Design the ring that joins a glass disc to a stainless flange in a vacuum window. Heights count from the flange's lip.

- **Lip:** 0.8 mm thick, bore 100 mm. Your part sits on it; the joint is made from below, the vacuum side.
- **Room:** a 104.3 mm bore up to 2.5 mm, then 113.5 mm up to the flange's outer face at 18 mm. Nothing may pass that face.
- **Disc:** 7056 sealing glass, 104.8 mm across and 7 mm thick, with a 0.5 mm bevel. Its lower face lies at 10.5 mm. Its rim is fused to your part, and the melt can fill 0.2 mm of play on the diameter. Nothing may touch the polished faces.

The air pushes the disc down with 877 N. In bakes to 350 °C the glass grows by 5.15 millionths per kelvin and the flange by 17; the glass must hardly feel the difference. Yearly need: 1,000.

Kovar expands nearly like this glass, and its oxide bonds to it. The mismatch with the steel has to be taken up by bending, so the wall is thin and long: 0.5 mm sheet, free for 9.5 mm between brim and step. A disturbance at the weld fades to about a tenth over that length. 

Turning so thin a ring from bar would waste nearly all the alloy. I draw it from a round blank and pierce the bottom.

The inward brim matches the lip's 100 mm bore and gives 1 mm of flat for an edge weld. The wall is 104 mm outside, to enter the flange. A 45° step carries the disc and its 877 N by the bevel, and the 105 mm seat above gives the melt its 0.2 mm of play. The top edge rolls outward to 111 mm, which stiffens it and stays 1.25 mm clear of the bore. The height is 17.6 mm.

The model, in FreeCAD:

```python
"""Sleeve."""

import math

import FreeCAD as App
import Part
from FreeCAD import Vector

VIEW_D = 100
SHEET = 0.5
SLEEVE_H = 17.6
RIM_D = 111
GLASS_D = 105  # bore of the glass seat
WALL_D = 103  # bore of the free wall
STEP_Z = 10.5  # middle of the 45 degree step that carries the glass; the wall below gives in a bake
STEP_R = 0.75  # inside
BRIM_R = 0.5  # inside, restruck
STEP = (GLASS_D - WALL_D) / 2
RIM_R = (RIM_D - GLASS_D) / 4
WALL_H = SLEEVE_H - RIM_R


def fillet_polyline(points, radii):
    """The edges of a polyline with its inner corners rounded, one radius per corner."""
    edges = []
    start = points[0]
    for before, corner, after, radius in zip(points, points[1:], points[2:], radii):
        a = (before - corner).normalize()
        b = (after - corner).normalize()
        half = a.getAngle(b) / 2
        first = corner + a * (radius / math.tan(half))
        last = corner + b * (radius / math.tan(half))
        middle = corner + (a + b).normalize() * (radius / math.sin(half) - radius)
        edges.append(Part.LineSegment(start, first).toShape())
        edges.append(Part.Arc(first, middle, last).toShape())
        start = last
    edges.append(Part.LineSegment(start, points[-1]).toShape())
    return edges


def sleeve_side(offset, start):
    """The inside (offset 0) or the outside (offset one sheet) of the sleeve, from radius start to the rim's edge."""
    wall, seat, floor = WALL_D / 2 + offset, GLASS_D / 2 + offset, SHEET - offset
    step = STEP_Z - offset * math.tan(math.radians(45 / 2))
    side = fillet_polyline(
        [Vector(start, 0, floor), Vector(wall, 0, floor), Vector(wall, 0, step - STEP / 2),
         Vector(seat, 0, step + STEP / 2), Vector(seat, 0, WALL_H)],
        [BRIM_R + offset, STEP_R + SHEET - offset, STEP_R + offset])
    rim_x, rim_r = GLASS_D / 2 + RIM_R, RIM_R - offset
    side.append(Part.Arc(Vector(seat, 0, WALL_H), Vector(rim_x, 0, WALL_H + rim_r),
                         Vector(rim_x + rim_r, 0, WALL_H)).toShape())  # the rolled rim
    return side


inside, outside = sleeve_side(0, VIEW_D / 2), sleeve_side(SHEET, VIEW_D / 2)
brim_edge = Part.LineSegment(Vector(VIEW_D / 2, 0, 0), Vector(VIEW_D / 2, 0, SHEET)).toShape()
rim_edge = Part.LineSegment(Vector(RIM_D / 2 - SHEET, 0, WALL_H), Vector(RIM_D / 2, 0, WALL_H)).toShape()
profile = Part.Face(Part.Wire([brim_edge] + inside + [rim_edge] + outside[::-1]))
sleeve = profile.revolve(Vector(0, 0, 0), Vector(0, 0, 1), 360)

result = sleeve
Part.show(result)
```
